- Needed: 2,000 a year, one for each lab hose adapter.
- Job: seal a PTFE hose fitting against the end of a glass neck, from full vacuum to 0.2 bar over.
- Datum: the underside of the fitting's 12 mm flange. A 6.2 mm spigot runs down from it, with an 8 mm retaining bead starting 3 mm below. The seal goes on over the bead and must stay on when the fitting is lifted away.
- The glass end face is flat between 9.1 and 11.4 mm diameter and closes towards the flange.
- A screw cap surrounds the seal with a smooth 12.4 mm wall. Its thread begins just below, and the seal must not be squeezed into it.
- Finger-tightening gives about 125 N. When hot, the flange may creep by 0.2 mm, and the joint must stay tight.
- -20 to 200 °C; nitrogen, argon, water, ethanol; autoclave at 121 °C.

A flat ring is enough, because the glass and the flange are both flat. It is die-cut from 3 mm fluoroelastomer sheet, about 70 Shore A, which suits 200 °C where EPDM does not.

The 3 mm thickness fills the groove. At 25% squeeze it closes by 0.75 mm, so 0.2 mm of flange creep still leaves 0.55 mm before the rubber's own set. A thinner ring would have less travel to give.

The 6 mm hole grips the 6.2 mm spigot lightly and stretches by a third to pass the bead. The 11 mm outside covers most of the flat glass. Squeezed by 25%, the ring spreads to at most about √(6.2² + 85 × 3 / 2.25) = 12.3 mm, still inside the 12.4 mm wall.

The 2.5 mm web is narrower than the sheet is thick, so the squareness of the cut edges needs checking.

The model, in CadQuery:

```python
"""Seal washer. Its glass side is at z = 0; the underside of the fitting's flange, the brief's datum, is at z = 3."""

import cadquery as cq

SEAL_D, SEAL_BORE, SEAL_T = 11, 6, 3  # 70 Shore A; thick enough to follow the fitting's flange as it creeps when hot

seal = (
    cq.Workplane("XY")
    .circle(SEAL_D / 2)
    .circle(SEAL_BORE / 2)
    .extrude(SEAL_T)
)

result = seal
```
